Datum: hip axis, x backward, z up.
- Job: ties one hip's mounting to a band behind the wearer's pelvis.
- It fills the 4 mm gap between a body shell and an upright bar. The bar is 28 mm wide, centred on x = 0, and starts at z = 30.
- Through the bar come M6 screws at z = 74 and 100, and 6 mm dowels at z = 42 and 87 that reach 3 mm into this part. M5 screws at z = 56 and 120 come the other way, from the shell through this part into the bar's threads.
- The band lies against its inner face from x = 78, between z = 15 and 103, with M5 screws at x = 90, z = 26, 48, 70 and 92.
- A 30 mm disc on the hip axis occupies the same plane and must stay clear.
- Load: 60 N·m about the hip axis, either way, plus sideways knocks on the leg.
- Indoor use; four a year.

The gap fixes the thickness at 4 mm, so the part is a flat plate, cut from sheet. The dowel and screw holes are finished on the mill, and the plate is zinc-plated. Being flat, it serves either side turned over.

The moment enters through dowels 45 mm apart: 60 / 0.045 = 1,330 N each, 74 MPa on 3 mm of engagement if the bar takes no share. The web toward the band is 34 mm high at its narrowest. There 60 N·m gives 60,000 / (4 × 34² / 6) = 78 MPa. Sideways knocks bend the plate the weak way, about its thickness, and 42CrMo4 leaves margin for that.

The lower edge starts level with the bar's end and then slopes down to z = 15, which keeps about 15 mm from the disc. The rear pad covers the band's full height, so all four screws share the load.

The model, in build123d:

```python
"""Pelvic bracket, drawn flat. The origin is on the hip axis, X is backward, Y is the brief's z (up), and the thickness lies along Z."""

import math
from build123d import *

CLEAR = {3: 3.4, 4: 4.5, 5: 5.5, 6: 6.6}
DOWEL_D, SMALL_DOWEL_D, LARGE_DOWEL_D = 6, 5, 8
DOWEL_FIT = 0.03  # each dowel is so much tight in one piece, and so much free in the others
DOWEL_SLIP, SMALL_DOWEL_SLIP, LARGE_DOWEL_SLIP = (round(d + DOWEL_FIT, 2) for d in (DOWEL_D, SMALL_DOWEL_D, LARGE_DOWEL_D))
LEAD_IN = 0.5
PACK_T = 4
PELVIC_SCREWS = [(0, 56), (0, 120)]
BLOCK_DOWELS, BLOCK_SCREWS = [(0, 42), (0, 87)], [(0, 74), (0, 100)]  # a leg hangs on the dowels and is screwed on from outside
BAND_SCREWS = [(90, z) for z in (26, 48, 70, 92)]
PELVIC_BRACKET = [(-14, 30, 3), (14, 30, 8), (26, 15, 8), (104, 15, 5), (104, 103, 5), (52, 103, 8), (52, 64, 8), (14, 64, 8), (14, 128, 3), (-14, 128, 3)]


def rounded_path(corners, closed):
    """Lines and arcs through corners (x, y, radius)."""
    points, runs = [Vector(c[0], c[1]) for c in corners], []
    for k, (point, corner) in enumerate(zip(points, corners)):
        if len(corner) < 3 or not corner[2] or not closed and k in (0, len(points) - 1):
            runs.append((point, None, point))
            continue
        back, on = (points[k - 1] - point).normalized(), (points[(k + 1) % len(points)] - point).normalized()
        half = math.acos(back.dot(on)) / 2
        leg, gap = corner[2] / math.tan(half), corner[2] / math.sin(half) - corner[2]
        runs.append((point + back * leg, point + (back + on).normalized() * gap, point + on * leg))
    edges = []
    for k, (start, middle, end) in enumerate(runs):
        if middle is not None:
            edges.append(Edge.make_three_point_arc(start, middle, end))
        if (closed or k < len(runs) - 1) and (runs[(k + 1) % len(runs)][0] - end).length > 1e-6:
            edges.append(Edge.make_line(end, runs[(k + 1) % len(runs)][0]))
    return edges


def outline(corners):
    turn = sum(a[0] * b[1] - b[0] * a[1] for a, b in zip(corners, corners[1:] + corners[:1]))
    return Face(Wire(rounded_path(corners if turn > 0 else corners[::-1], True)))


def drill(points, d):
    with Locations(*points):
        Hole(d / 2)


def lead_in(at, along, d):
    add(Solid.make_cone(d / 2 + LEAD_IN, d / 2, LEAD_IN, Plane(at, z_dir=along)), mode=Mode.SUBTRACT)


def plate(corners, thickness, *holes, seat=0):
    """seat is a reamed hole at the origin, with a lead-in at both ends."""
    with BuildPart() as part:
        extrude(outline(corners), thickness)
        for points, d in holes:
            drill(points, d)
        if seat:
            drill([(0, 0)], seat)
            lead_in((0, 0, 0), (0, 0, 1), seat)
            lead_in((0, 0, thickness), (0, 0, -1), seat)
    return part.part


result = plate(PELVIC_BRACKET, PACK_T, (BAND_SCREWS + PELVIC_SCREWS, CLEAR[5]), (BLOCK_SCREWS, CLEAR[6]), (BLOCK_DOWELS, DOWEL_SLIP))
```
